- Left side of a sheet tower beside a turning sample table, in laboratory splashes; 150 a year.
- Datum: table axis on the bench, x right, y rear, z up, mm.
- The table's rim turns at radius 201.
- The roof's underside is z 276.8. Its edge, which the wing follows and is welded to, runs (127,218), (127,183), (206.2,112), (206.2,-18.8); the middle stretch is hollow towards the table, radius 170, turning 31°.
- The tower's front sheet is welded on at the last point.
- Below is a deck, top z 121, with a foam gasket 3 thick to be squeezed by a third.
- A back cover is screwed on with M3 at x 137, z 140 and 255.
- Six 3 mm lamps, 9.5 apart at z 258, sit centred in the hollow, all pointing along its middle normal.
- A cup sensor looks out at y 58, z 152; M3 screws 9 above and below.

One strip of 1.2 mm DC01 can follow the whole edge, so I laser-cut it flat, roll the 170 mm hollow and fold the corners. Powder coating waits until the cover is welded, since welding would burn it.

The lower edge stands at z 123. That leaves 2 mm for the 3 mm gasket, which gives the squeeze asked for. The flat part passes the table's rim with about 5 mm.

The lamps all point the same way while the sheet curves. Holes cut in the flat blank would splay after rolling, so the six 3.5 mm holes are drilled afterwards, in one direction.

At the rear the strip turns in by 19 mm. This return stiffens the free edge and takes two pressed-in nuts for the back cover. The sensor looks through an 8 mm hole between its two screws.

The model, in build123d:

```python
"""Tower wing."""

import math
from build123d import *

UP, DOWN, LEFT, RIGHT, FORE, AFT = (0, 0, 1), (0, 0, -1), (-1, 0, 0), (1, 0, 0), (0, -1, 0), (0, 1, 0)
HANGING = (Align.CENTER, Align.CENTER, Align.MAX)
CUT = Mode.SUBTRACT
SKIN, FRAME = 1.2, 2  # covers and frames; every bend has one thickness inside
CLEAR = {3: 3.4, 4: 4.5, 6: 6.6}
CLINCH = {3: (4.2, 6.3, 1.5), 4: (5.4, 7.9, 2)}  # shank, body, height
BOARD_T = 1.6
FOOT_H, FOOT_SEAT = 8, 2.2
FLOOR = FOOT_H + FRAME
DECK_R = 206
REAR = 218
DECK_Z = 121
BASE_L = -183
PANEL_R = -27
WALL_X = DECK_R - SKIN
BULKHEAD_Y = -132
PLINTH_R = 322
PLINTH_Z = 105
TOWER_L, TOWER_R, TOWER_F, TOWER_Z = DECK_R + 0.2, PLINTH_R - SKIN, -20, 278
TOWER_GAP, TOWER_RETURN = 2, 19  # the cover squeezes its gaskets by a third
RAIL_HOLES = (-130, 0, 130)
RAIL_SCREW_Z = 102
WING_START, WING_END, WING_R, WING_TURN = (127, 183), (TOWER_L, 112), 170, 31
HATCH_AT = (24, 61)
HATCH_HOLES = (186, 48)
LAMP_HOLE = 3.3
STANDOFF_H = 10
TOWER_LAMPS, TOWER_LAMP_PITCH, TOWER_LAMP_Z = 6, 9.5, 258
LAMP_BOARD_HOLES = 68
LAMP_DEPTH = 9.7
CUP_CIRCLE = 161.5
BRIDGE_X = (-125, 55)
BELT_PITCH = 2
DISC_Z = 43.8
FLAG_R = 39
FORK_HOLES, FORK_EAR, INDEX_FORK_Y = 19, 3, -58.5
AXIS, REACH, PARK = (246, 58), 120, -86
SWING_TEETH = (16, 80)
SWING_BELT = 140
SWING_MOTOR_Z = 50
PIVOT_SCREW_R = 21.5
PLATE_T, BOTTOM_Z, TOP_Z = 8, 47, 262  # swing frame
SCREW_Y = 50
LIFT_FORK_Y = -24
SWING_FLAG = -45
FRAME_X, FRAME_Y, FRAME_TOP = (217, 287), (2, 144), TOWER_Z - SKIN  # tower frame
SADDLE_H, SADDLE_GRIP = 7.5, 4.3
SIDE_CLAMP_HOLES = 21
SIDE_CLAMP_AT = (30, 270)
COUPLING_AT = (190, 64)
PUMP_H = 36
PUMP_Z = 57
PUMP_X = (18, 158)
PUMP_TURN = (30, 195)
PUMP_HOLES = 70
STIRRER_Z = (100, 84)
INLET_AT = (-130, 75)
TOWER_SOCKET_AT = (260, 196)
TOWER_SOCKET_HOLES = 40
TOWER_SOCKET_FLANGE = 2
MAIN_BOARD_AT = (30, 137)
TRAY_HOLES = (192, 100)
CUP_SENSOR_AT = (58, 152)


def polar(r, angle, centre=(0, 0)):
    return centre[0] + r * math.cos(math.radians(angle)), centre[1] + r * math.sin(math.radians(angle))


def facing(way, *points):
    """Places whose z points along way."""
    return [Plane(origin=p, z_dir=way).location for p in points]


def seat(origin, x, z):
    return Plane(origin=origin, x_dir=x, z_dir=z).location


def on(place, places):
    return [place * p for p in places]


def grid(size, z=0):
    return [(x * size[0] / 2, y * size[1] / 2, z) for x in (-1, 1) for y in (-1, 1)]


def ring(r, count, z=0, start=0):
    return [(*polar(r, start + k * 360 / count), z) for k in range(count)]


def behind(places, grip):
    """Where the nuts of these screws sit."""
    return [p * Location((0, 0, -grip), (180, 0, 0)) for p in places]


def pitch_radius(teeth):
    return teeth * BELT_PITCH / (2 * math.pi)


def centres(teeth, belt):
    """Distance of two pulleys under a taut belt."""
    (r1, r2), c = map(pitch_radius, teeth), belt * BELT_PITCH / 3
    for _ in range(20):
        a = math.asin((r2 - r1) / c)
        c = (belt * BELT_PITCH - math.pi * (r1 + r2) - 2 * a * (r2 - r1)) / (2 * math.cos(a))
    return c


BATH_AT = polar(REACH, PARK, AXIS)
AXIS_R, AXIS_ANGLE = math.hypot(*AXIS), math.degrees(math.atan2(AXIS[1], AXIS[0]))
WORK_ANGLE = AXIS_ANGLE - math.degrees(math.acos((AXIS_R ** 2 + CUP_CIRCLE ** 2 - REACH ** 2) / (2 * AXIS_R * CUP_CIRCLE)))
WORK_AT = polar(CUP_CIRCLE, WORK_ANGLE)  # the titration place
WORK_SWING = math.degrees(math.atan2(WORK_AT[1] - AXIS[1], WORK_AT[0] - AXIS[0])) - PARK
WING_CHORD = math.degrees(math.atan2(WING_END[1] - WING_START[1], WING_END[0] - WING_START[0]))
WING_CORNER = polar(math.dist(WING_START, WING_END) / 2 / math.cos(math.radians(WING_TURN / 2)), WING_CHORD + WING_TURN / 2, WING_START)
WING_MIDDLE = polar(WING_R / math.cos(math.radians(WING_TURN / 2)) - WING_R, WING_CHORD - 90, WING_CORNER)
TOWER_PLAN = [(WING_START[0], REAR), WING_START, WING_CORNER, WING_END, (TOWER_L, TOWER_F), (TOWER_R, TOWER_F), (TOWER_R, REAR)]
SWING = Pos(*AXIS)
BOTTOM_PLATE = SWING * Pos(Z=BOTTOM_Z)
TOP_PLATE = SWING * Pos(Z=TOP_Z)
SWING_MOTOR = seat((AXIS[0] - centres(SWING_TEETH, SWING_BELT), AXIS[1], SWING_MOTOR_Z), RIGHT, DOWN)
FORKS = [Pos(0, FLAG_R, FLOOR) * Rot(Z=90),
         *[Pos(*polar(FLAG_R, a, AXIS), FLOOR) * Rot(Z=a) for a in (SWING_FLAG, SWING_FLAG + WORK_SWING)],
         seat((0, INDEX_FORK_Y, DISC_Z + SKIN / 2), UP, AFT),
         BOTTOM_PLATE * Pos(0, LIFT_FORK_Y, PLATE_T), TOP_PLATE * seat((0, LIFT_FORK_Y, 0), LEFT, DOWN)]
STIRRERS = [Pos(*WORK_AT, STIRRER_Z[0]), Pos(*BATH_AT, STIRRER_Z[1]) * Rot(Z=180)]
STIRRER_REACH = (WALL_X - SKIN - WORK_AT[0], BATH_AT[0] - WALL_X)
PUMPS = [seat((x, BULKHEAD_Y, PUMP_Z), RIGHT, FORE) * Rot(Z=turn) for x, turn in zip(PUMP_X, PUMP_TURN)]
TOWER_POSTS = [Pos(sum(FRAME_X) / 2, FRAME_Y[0], FLOOR), Pos(sum(FRAME_X) / 2, FRAME_Y[1], FLOOR) * Rot(Z=180)]
LAMP_ROW = seat((*WING_MIDDLE, TOWER_LAMP_Z), (*polar(1, WING_CHORD), 0), (*polar(1, WING_CHORD - 90), 0))
LAMP_SPOTS = [((k - (TOWER_LAMPS - 1) / 2) * TOWER_LAMP_PITCH, 0) for k in range(TOWER_LAMPS)]
LAMP_BOARD_PLACE = LAMP_ROW * Pos(Z=-LAMP_DEPTH - BOARD_T)
TRAY_PLACE = Pos(*MAIN_BOARD_AT, FOOT_H - FRAME)
CLIPS = [BOTTOM_PLATE * seat((-22, SCREW_Y, PLATE_T / 2), FORE, LEFT), *[seat((FRAME_X[0], FRAME_Y[1] + 10.5, z), DOWN, LEFT) for z in (100, 240)],
         TOP_PLATE * seat((-22, 8, PLATE_T / 2), DOWN, LEFT)]
MAINS_CLIPS = [*[seat((x, -136, FLOOR), FORE, UP) for x in (-80, -135)], *[seat((BASE_L + 2 * SKIN + STANDOFF_H, y, 80), DOWN, RIGHT) for y in (-85, 25, 135)]]
RAILS = [seat((BASE_L + 2 * SKIN, -20, DECK_Z - SKIN), FORE, UP), seat((-10, REAR - 2 * SKIN, DECK_Z - SKIN), LEFT, UP)]
INLET = seat((INLET_AT[0], REAR - SKIN, INLET_AT[1]), LEFT, AFT)
HATCH_PLACE = seat((HATCH_AT[0], REAR - SKIN, HATCH_AT[1]), LEFT, AFT)
TOWER_SOCKET = Pos(*TOWER_SOCKET_AT, PLINTH_Z)
FEET = [(-160, -170), (194, -160), (285, -80), (290, 190), (150, 195), (-160, 195)]
FOOT_SCREWS = facing(DOWN, *[(*p, FOOT_H - FOOT_SEAT) for p in FEET])
RIM_SCREWS = facing(LEFT, *[(BASE_L + SKIN, y, 20) for y in (-150, 20, 190)]) + facing(AFT, *[(x, REAR - SKIN, 20) for x in (-150, 10, 170)])
PLINTH_REAR_SCREWS = facing(AFT, (260, REAR - SKIN, 20))
WALL_SCREWS = facing(DOWN, *[(194, y, FOOT_H) for y in (-95, 5, 115, 195)])
PLINTH_SCREWS = facing(DOWN, (240, -101, FOOT_H), (311, -60, FOOT_H), (311, 180, FOOT_H))
INDEX_SCREWS = facing(DOWN, *[(x, INDEX_FORK_Y - 15, FOOT_H) for x in (-6, 6)])
BULKHEAD_SCREWS = facing(DOWN, *[(x, BULKHEAD_Y + 15, FOOT_H) for x in (0, 88, 170)])
BRIDGE_SCREWS = facing(DOWN, *[(x, y, FOOT_H) for x in (BRIDGE_X[0] - 15, BRIDGE_X[1] + 15) for y in (-28, 28)])
SADDLE_SCREWS = on(Pos(SWING_MOTOR.position.X, AXIS[1], FOOT_H), facing(DOWN, *grid((28, 86))))
POST_FOOT_HOLES = facing(DOWN, (-18, -13, -FRAME), (18, -13, -FRAME))
POST_TOP_HOLES = facing(FORE, (-18, -FRAME, 252), (18, -FRAME, 252))
POST_FOOT_SCREWS = [post * p for post in TOWER_POSTS for p in POST_FOOT_HOLES]
POST_TOP_SCREWS = [post * p for post in TOWER_POSTS for p in POST_TOP_HOLES]
PIVOT_SCREWS = on(SWING, facing(DOWN, *ring(PIVOT_SCREW_R, 3, FOOT_H - 3, 90)))
TRAY_SCREWS = on(TRAY_PLACE, facing(DOWN, *grid(TRAY_HOLES)))
CLIP_SCREWS, MAINS_CLIP_SCREWS = ([clip * Pos(Z=2) for clip in clips] for clips in (CLIPS, MAINS_CLIPS))
FORK_SCREWS = [fork * Pos(x * FORK_HOLES / 2, 0, FORK_EAR) for fork in FORKS for x in (-1, 1)]
TIE_SCREWS = facing(RIGHT, (WALL_X, BULKHEAD_Y + 13, 60))
PANEL_LEFT_SCREWS = facing(LEFT, (BASE_L, -190, 26), (BASE_L, -190, 98))
PANEL_RIGHT_SCREWS = facing(RIGHT, (PANEL_R, -188, 34), (PANEL_R, -188, 98))
DECK_SCREWS = facing(RIGHT, (DECK_R, -172, 112.5), (DECK_R, -60, 112.5))
RAIL_SCREWS = [rail * p for rail in RAILS for p in facing(FORE, *[(x, -SKIN, RAIL_SCREW_Z - DECK_Z + SKIN) for x in RAIL_HOLES])]
HATCH_SCREWS = [HATCH_PLACE * Pos(p) for p in grid(HATCH_HOLES, SKIN)]
TOWER_SOCKET_SCREWS = [TOWER_SOCKET * Pos(x * TOWER_SOCKET_HOLES / 2, 0, TOWER_SOCKET_FLANGE) for x in (-1, 1)]
LID_SCREWS = facing(LEFT, (WALL_X - SKIN, -92, 95.5), (WALL_X - SKIN, -54, 95.5))
BACK_SCREWS = facing(AFT, *[(x, REAR + SKIN, z) for x in (WING_START[0] + 10, TOWER_R - 10) for z in (140, 255)])
SKIRT_SCREWS = facing(AFT, (235, REAR + SKIN, 92), (295, REAR + SKIN, 92))
TOP_SCREWS = facing(UP, *[(x, y, TOWER_Z + SKIN) for x in (223, 274) for y in (19, 97)])
SIDE_CLAMP_PLACE = seat((TOWER_R + SADDLE_H, *SIDE_CLAMP_AT), AFT, RIGHT)
SIDE_CLAMP_SCREWS = [SIDE_CLAMP_PLACE * Pos(x * SIDE_CLAMP_HOLES / 2, 0, SADDLE_GRIP) for x in (-1, 1)]
COUPLING_SCREWS = facing(RIGHT, (TOWER_R + 4, *COUPLING_AT))
CUP_SENSOR_SCREWS = facing(LEFT, *[(TOWER_L, CUP_SENSOR_AT[0], CUP_SENSOR_AT[1] + z) for z in (-9, 9)])
INLET_SCREWS = [INLET * Pos(x, 0, 3) for x in (-20, 20)]
LAMP_BOARD_SCREWS = on(LAMP_BOARD_PLACE, facing(DOWN, (-LAMP_BOARD_HOLES / 2, 0, 0), (LAMP_BOARD_HOLES / 2, 0, 0)))
STIRRER_WALL_SCREWS = [s * p for s, reach in zip(STIRRERS, STIRRER_REACH) for p in facing(RIGHT, (reach + SKIN, -9, -21), (reach + SKIN, 9, -21))]
PUMP_SCREWS = [pump * Pos(0, y * PUMP_HOLES / 2, PUMP_H - 2) for pump in PUMPS for y in (-1, 1)]
NUTS = {
    "Chassis nut": ("Chassis-1", 3, behind(FOOT_SCREWS, FOOT_SEAT + FRAME) + behind(RIM_SCREWS + PLINTH_REAR_SCREWS, SKIN + FRAME) + behind(FORK_SCREWS[:6], FORK_EAR + FRAME)
                    + behind(TRAY_SCREWS, 2 * FRAME) + behind(PIVOT_SCREWS, 3 + FRAME) + behind(MAINS_CLIP_SCREWS[:2], 2 + FRAME)),
    "Shell nut": ("Base shell-1", 3, behind(PANEL_LEFT_SCREWS, 2 * SKIN) + behind(INLET_SCREWS, 3 + SKIN) + behind(HATCH_SCREWS, 2 * SKIN)),
    "Side wall nut": ("Side wall-1", 3, behind(WALL_SCREWS, FRAME + SKIN) + behind(DECK_SCREWS, 2 * SKIN)),
    "Left rail nut": ("Deck rail-1", 3, behind(RAIL_SCREWS[:3], 2 * SKIN)),
    "Rear rail nut": ("Deck rail-2", 3, behind(RAIL_SCREWS[3:], 2 * SKIN)),
    "Bulkhead nut": ("Bulkhead-1", 3, behind(TIE_SCREWS + PANEL_RIGHT_SCREWS, SKIN + FRAME) + behind(PUMP_SCREWS, PUMP_H - 2 + FRAME)),
    "Bulkhead foot nut": ("Bulkhead-1", 4, behind(BULKHEAD_SCREWS, 2 * FRAME)),
    "Plinth nut": ("Plinth wall-1", 3, behind(PLINTH_SCREWS, FRAME + SKIN) + behind(SKIRT_SCREWS, 3 * SKIN) + behind(COUPLING_SCREWS, 4 + SKIN)),
    "Lid nut": ("Plinth lid-1", 3, behind(LID_SCREWS, 2 * SKIN) + behind(TOWER_SOCKET_SCREWS, TOWER_SOCKET_FLANGE + SKIN)),
    "Bridge nut": ("Bridge-1", 4, behind(BRIDGE_SCREWS, 2 * FRAME)),
    "Saddle nut": ("Motor saddle-1", 4, behind(SADDLE_SCREWS, 2 * FRAME)),
    "Index bracket nut": ("Index bracket-1", 3, behind(INDEX_SCREWS, 2 * FRAME) + behind(FORK_SCREWS[6:8], FORK_EAR + FRAME)),
    "Front post nut": ("Tower post-1", 4, behind(POST_FOOT_SCREWS[:2], 2 * FRAME)),
    "Rear post nut": ("Tower post-2", 4, behind(POST_FOOT_SCREWS[2:], 2 * FRAME)),
    "Clip nut": ("Tower post-2", 3, behind(CLIP_SCREWS[1:3], 2 + FRAME)),
    "Head plate nut": ("Head plate-1", 3, behind(TOP_SCREWS, 2 * SKIN + FRAME)),
    "Head flange nut": ("Head plate-1", 4, behind(POST_TOP_SCREWS, 2 * FRAME)),
    "Cup bracket nut": ("Cup stirrer bracket-1", 3, behind(STIRRER_WALL_SCREWS[:2], SKIN + FRAME)),
    "Bath bracket nut": ("Bath stirrer bracket-1", 3, behind(STIRRER_WALL_SCREWS[2:], SKIN + FRAME)),
    "Cover nut": ("Tower wing-1", 3, behind(BACK_SCREWS[:2], 2 * SKIN)),
    "Tower nut": ("Tower shell-1", 3, behind(BACK_SCREWS[2:], 2 * SKIN) + behind(SIDE_CLAMP_SCREWS, SADDLE_GRIP + SADDLE_H + SKIN)),
    "Lamp bracket nut": ("Lamp bracket-1", 3, behind(LAMP_BOARD_SCREWS, BOARD_T + SKIN)),
}


def holes(places, d, depth=8):
    with Locations(*[p * Pos(Z=0.01) for p in places]):
        Cylinder(d / 2, depth + 0.01, align=HANGING, mode=CUT)


def nut_holes(copy, own=Location()):
    for host, size, places in NUTS.values():
        if host == copy:
            holes(on(own.inverse(), places), CLINCH[size][0], FRAME + 0.1)


def corner(sketch, at):
    return sketch.vertices().sort_by_distance((*at, 0))[0]


def fold(axis, start, end, points, t, rolls=None):
    """Folded sheet from start to end along axis. One face runs through points, and the metal lies to its left."""
    line = [Vector(*p) for p in points]
    left = [Vector(0, 0, 1).cross(b - a).normalized() for a, b in zip(line, line[1:])]
    far = [p + (a + b) * (t / (1 + a.dot(b))) for p, a, b in zip(line, left[:1] + left, left + left[-1:])]
    plane = {"X": Plane.YZ.offset(start), "Y": Plane.XZ.offset(-end), "Z": Plane.XY.offset(start)}[axis]
    with BuildSketch(plane) as section:
        Polygon(*[(p.X, p.Y) for p in line + far[::-1]], align=None)
        for k in range(1, len(line) - 1):
            inner, outer = (far[k], line[k]) if left[k - 1].cross(left[k]).Z > 0 else (line[k], far[k])
            radius = (rolls or {}).get(k, t)
            fillet(corner(section, (inner.X, inner.Y)), radius)
            fillet(corner(section, (outer.X, outer.Y)), radius + t)
    extrude(section.sketch, amount=end - start)


front = TOWER_F + SKIN
with BuildPart() as part:
    fold("Z", DECK_Z + TOWER_GAP, FRAME_TOP, [(WING_START[0] + TOWER_RETURN, REAR), *TOWER_PLAN[:4], (TOWER_L, front)], SKIN, {3: WING_R})
    holes([LAMP_ROW * Pos(*spot, 3) for spot in LAMP_SPOTS], LAMP_HOLE + 0.2)
    holes(facing(LEFT, (TOWER_L, *CUP_SENSOR_AT)), 8)  # the cup sensor looks through it
    holes(CUP_SENSOR_SCREWS, CLEAR[3])
    nut_holes("Tower wing-1")

result = part.part
```
